A book scanner's working chamber needs a wall between the moving parts and the electrical gear behind it; 60 a year. Measured from the machine's centre plane and the table, it stands between uprights at x ±363, a floor at z 57 and a welded frame at z 835, with M4 threads in both at x ±330, 16 mm behind the wall's front face. A cross tube touches its back and has M4 threads at (±330, 338). M6 column bolts pass at (±28.5, 338), and an idler screw is reached at (0, 338). A carriage spanning x -76 to 50, up to z 149, drives through the wall. An arm in front turns about (0, 125) from 38° left to 42° right, 165 mm long, and its leads bow through behind it. Cables rise through the floor in two sleeves at x ±200, 11 mm behind the wall's front face, whose flanges are 21 mm across and stand 1.5 mm high. The frame may be 3 mm out, but its holes are drilled after welding, from templates, so they keep to these places. Six supports for a control plate and two for a switch bracket also stand on it.

The wall mostly divides space, so 2 mm 5052 sheet is enough, laser cut and folded back 26 mm at top and bottom for stiffness and fixing. It is 720 mm wide and 775 mm high. That leaves 3 mm at each side and at the top for a frame that welding has moved; shims fill the top gap, and slots in both flanges give 6 mm of travel fore and aft.

The column bolts get 10 mm holes, so the wall never decides where the column stands. A sector of 188 mm radius, 47° to each side, clears the arm's leads through the whole swing. It runs into a gate from x -82 to 58, up to z 152, for the carriage. The gate also cuts the lower flange, because the carriage runs on the floor. Two notches 24 mm wide, up to z 63, clear the cable sleeves in the floor. At the right the wall stays closed behind the page turner, which stands 50 mm clear of it and sends its leads through a grommet, so a window there would serve nothing. Eight 7.1 mm holes take pressed standoffs, and four 16 mm holes take cable grommets.

The part in CadQuery (millimetres):

```python
"""Rear wall."""

import math
import cadquery as cq

SIDES = (-1, 1)
STANDOFF_D = {3: 4.2, 4: 7.1}
PANEL_HOLE = 5  # for M4, with play for the welded frame
WIDTH = 810
HEIGHT = 950
CORNER_R = 75
SKIN = 2
BEND_R = 2
FOOT_H = 12
WALL_Y = 616
SECTOR_R, SECTOR_ANGLE = 188, 47  # window behind the sweep
SWEEP_GATE_X, SWEEP_GATE_Z = (-82, 58), 152
WALL_FLANGE, WALL_FLANGE_Y, WALL_SCREW_X, WALL_BOLT_HOLE = 26, 632, 330, 10
WALL_PLAY = 3  # between the welded frame and the edges of floor and rear wall; over the wall, shims take it up
WALL_CABLE_HOLES, GROMMET_D = [(-150, 84), (150, 84), (325, 384), (160, 738)], 16
TUBE = 40
HALF = WIDTH / 2
OUTER = HALF - SKIN
INNER = OUTER - TUBE
FRAME_TOP = HEIGHT - CORNER_R
BASE_TOP = FOOT_H + TUBE
FLOOR_T = 5
FLOOR = BASE_TOP + FLOOR_T
DUCT_X = 200
DUCT_D = 18
FRAME_UNDER = FRAME_TOP - TUBE
GUTTER_Z = 125
COLUMN_FOOT_Z = 338
COLUMN_BOLT_X = 28.5
IDLER_ACCESS_D = 12
HOME_BRACKET_Z = 775
HOME_SCREW_X = (84, 140)
CONTROL_SCREWS = [(-86, 505), (86, 505), (-310, 814), (170, 814), (-310, 396), (272, 570)]

WALL_STANDOFFS = [*CONTROL_SCREWS, *[(x, HOME_BRACKET_Z) for x in HOME_SCREW_X]]
WALL_TOP = FRAME_UNDER - WALL_PLAY

wall_width = 2 * (INNER - WALL_PLAY)
wall_height = WALL_TOP - FLOOR

# sheet with a flange at the top and at the bottom
hollow = (
    cq.Workplane("XY", origin=(0, SKIN, FLOOR + SKIN))
    .box(wall_width, WALL_FLANGE - SKIN, wall_height - 2 * SKIN, centered=(True, False, False))
    .edges("|X and <Y")
    .fillet(BEND_R)
)
wall = (
    cq.Workplane("XY", origin=(0, 0, FLOOR))
    .box(wall_width, WALL_FLANGE, wall_height, centered=(True, False, False))
    .edges("|X and <Y")
    .fillet(BEND_R + SKIN)
    .cut(hollow)
)

# windows
sector_x = SECTOR_R * math.sin(math.radians(SECTOR_ANGLE))
sector_z = GUTTER_Z + SECTOR_R * math.cos(math.radians(SECTOR_ANGLE))
sector = (
    cq.Workplane("XZ")
    .moveTo(0, GUTTER_Z)
    .lineTo(sector_x, sector_z)
    .threePointArc((0, GUTTER_Z + SECTOR_R), (-sector_x, sector_z))
    .close()
    .extrude(-WALL_FLANGE)
)
sweep_gate = (
    cq.Workplane("XZ")
    .moveTo(sum(SWEEP_GATE_X) / 2, SWEEP_GATE_Z / 2)
    .rect(SWEEP_GATE_X[1] - SWEEP_GATE_X[0], SWEEP_GATE_Z)
    .extrude(-WALL_FLANGE)
    .edges("|Y")
    .fillet(5)
)
ducts = (
    cq.Workplane("XZ")
    .pushPoints([(side * DUCT_X, (FLOOR + 6) / 2) for side in SIDES])
    .rect(DUCT_D + 6, FLOOR + 6)
    .extrude(-WALL_FLANGE)
)
wall = wall.cut(sector).cut(sweep_gate).cut(ducts)

wall = (
    wall.copyWorkplane(cq.Workplane("XZ"))
    .pushPoints(WALL_CABLE_HOLES)
    .hole(GROMMET_D, SKIN)
    .pushPoints([(side * WALL_SCREW_X, COLUMN_FOOT_Z) for side in SIDES])
    .hole(PANEL_HOLE, SKIN)
    .pushPoints([(0, COLUMN_FOOT_Z)])
    .hole(IDLER_ACCESS_D, SKIN)
    .pushPoints([(side * COLUMN_BOLT_X, COLUMN_FOOT_Z) for side in SIDES])
    .hole(WALL_BOLT_HOLE, SKIN)
)

# slots in both flanges
slots = (
    cq.Workplane("XY")
    .pushPoints([(side * WALL_SCREW_X, WALL_FLANGE_Y - WALL_Y) for side in SIDES])
    .slot2D(2 * WALL_PLAY + PANEL_HOLE, PANEL_HOLE, 90)
    .extrude(WALL_TOP)
)
wall = wall.cut(slots)

result = (
    wall.copyWorkplane(cq.Workplane("XZ"))
    .pushPoints(WALL_STANDOFFS)
    .hole(STANDOFF_D[4], SKIN)
)
```
